The encoder at the back of a servo motor needs protection from coolant spray (IP65) and from knocks in the post, and its cable socket needs a firm place. Depths count from the rear shield's flat face, on which a 79.96 mm pilot stands 2.5 mm high, with an 80 x 1.8 mm O-ring round it and M4 threads on a 100 mm circle at 45°. Inside, a 48 mm circuit board on the axis ends at 14.6 mm, and wire loops reach back to 39 mm. The socket points straight up: 38 mm square flange, screws 29.4 mm apart, a 28.6 mm barrel reaching 6 mm inwards, crimp contacts within a 20.8 mm circle reaching 4 mm further, and 22.2 mm of height outwards over a gasket 0.8 mm thick when squeezed. Nothing may pass 60 mm in depth or 65 mm above the axis. We build 10,000 a year.

A die-cast A380 cup gives a stiff shell with 3 mm walls and carries its own screw bosses. It is 45 mm deep, which leaves 42 mm inside for the wire loops.

The mouth is turned to 80 mm and drops over the pilot. A step round it, 1.4 mm deep, squeezes the 1.8 mm O-ring by 22% when the 5 mm flange meets the shield metal to metal.

For the socket, a flat is milled 31.5 mm above the axis. The barrel then reaches down to 26.3 mm, clear of the board's edge at 24 mm, and the socket's top stays at 54.5 mm. The contacts reach down to 22.3 mm, below that edge, but with the socket's middle at 25.5 mm depth they begin at 15.1 mm, 0.5 mm behind the board. The casting has extra metal there, so draft doesn't spoil the sealing face. The wall is too thin for M3 threads, so two ribs inside carry the four holes. The barrel's hole is 29 mm.

The part in CadQuery (millimetres):

```python
"""Encoder cover. Z is the depth from the shield's flat face, and Y points up.

COVER_AT, SIGNAL_AT and LENGTH count from the motor's mounting face, 102 in front of the shield's.
"""

import math
import cadquery as cq

PITCH = {3: 0.5, 4: 0.7, 5: 0.8, 6: 1.0}
CLEARANCE = {3: 3.4, 4: 4.5, 5: 5.5}
DRAFT = 1.5
CORE_DRAFT = 3
LEAD_IN = 0.5
GLAND_DEPTH = 1.4
GLAND_W = 2.4
HATCH_D = 80
LENGTH = 147
SMALL_BOSS_D = 7
COVER_AT = 102
COVER_PILOT_H = 2.5
COVER_CIRCLE = 100
COVER_FLANGE_D, COVER_FLANGE_T, COVER_D, COVER_WALL, COVER_R = 110, 5, 85, 3, 1.5
COVER_L = LENGTH - COVER_AT
PAD_Y, PAD_STOCK, RIB_DOWN = 31.5, 1.5, 6.5  # the flat that carries the encoder receptacle
SIGNAL_SHELL = (38, 29.4, 31.8, 28.6, 29, 19)  # size 20
SHELL_THREAD = 6.2
SIGNAL_AT = 127.5


def lean(height, angle):
    return height * math.tan(math.radians(angle))


def tapped(body, points, size, depth):
    """Blind tapped holes at points on the body's workplane, drilled one and a half pitches deeper."""
    body = body.pushPoints(points).hole(size, depth)
    return body.pushPoints(points).hole(size - PITCH[size], depth + 1.5 * PITCH[size])


def cover_section(wall, z):
    """The encoder cover as cast, at height z and so far inside its skin: a circle with a flat on top."""
    back = wall + lean(z - COVER_FLANGE_T, DRAFT)
    radius = COVER_D / 2 - back
    flat = PAD_Y + PAD_STOCK - back - wall / 3
    half = math.sqrt(radius**2 - flat**2)
    section = (
        cq.Sketch()
        .arc((-half, flat), (0, -radius), (half, flat))
        .close()
        .assemble()
        .vertices(">Y")
        .fillet(6 - back)
    )
    return cq.Workplane("XY", origin=(0, 0, z)).placeSketch(section)


def make_cover_cup():
    """The cover's cast cup, before its flat is milled."""
    start, floor, pitch = COVER_PILOT_H + LEAD_IN, COVER_L - COVER_WALL, SIGNAL_SHELL[1]
    # ribs that take the receptacle's screws
    ribs = (
        cq.Workplane("XY", origin=(0, 0, start))
        .pushPoints([(-pitch / 2, PAD_Y), (pitch / 2, PAD_Y)])
        .slot2D(2 * RIB_DOWN - 1 + SMALL_BOSS_D - 1.5, SMALL_BOSS_D - 1.5, 90)
        .extrude(COVER_L, taper=-1)
    )
    hollow = (
        cover_section(COVER_WALL, start)
        .extrude(floor - start, taper=DRAFT)
        .faces(">Z")
        .edges()
        .fillet(1)
        .cut(ribs)
    )
    flange = cq.Workplane("XY").circle(COVER_FLANGE_D / 2).extrude(COVER_FLANGE_T, taper=CORE_DRAFT)
    return (
        cover_section(0, COVER_FLANGE_T)
        .extrude(COVER_L - COVER_FLANGE_T, taper=DRAFT)
        .faces(">Z")
        .edges()
        .fillet(COVER_R)
        .union(flange)
        .cut(hollow)
    )


bore, gland, depth = HATCH_D / 2, HATCH_D / 2 + GLAND_W, COVER_PILOT_H + LEAD_IN
pad = cq.Plane(origin=(0, PAD_Y, SIGNAL_AT - COVER_AT), xDir=(-1, 0, 0), normal=(0, 1, 0))
cup = make_cover_cup()
cover = (
    cup.cut(cq.Workplane("XY").circle(bore).extrude(depth))
    .cut(cq.Workplane("XY").circle(gland).extrude(GLAND_DEPTH))
    .cut(
        cq.Workplane("XY", origin=(0, PAD_Y, COVER_FLANGE_T + 1))
        .box(COVER_D, COVER_D, COVER_L, centered=(True, False, False))
    )
    .cut(
        cq.Workplane("XY")
        .polarArray(COVER_CIRCLE / 2, 45, 360, 4)
        .circle(CLEARANCE[4] / 2)
        .extrude(COVER_FLANGE_T)
    )
    .copyWorkplane(cq.Workplane(pad))
    .circle(SIGNAL_SHELL[4] / 2)
    .cutBlind(-2 * RIB_DOWN)
)
half_pitch = SIGNAL_SHELL[1] / 2
screws = [(x, y) for x in (-half_pitch, half_pitch) for y in (-half_pitch, half_pitch)]
cover = tapped(cover, screws, 3, SHELL_THREAD)

result = cover
```
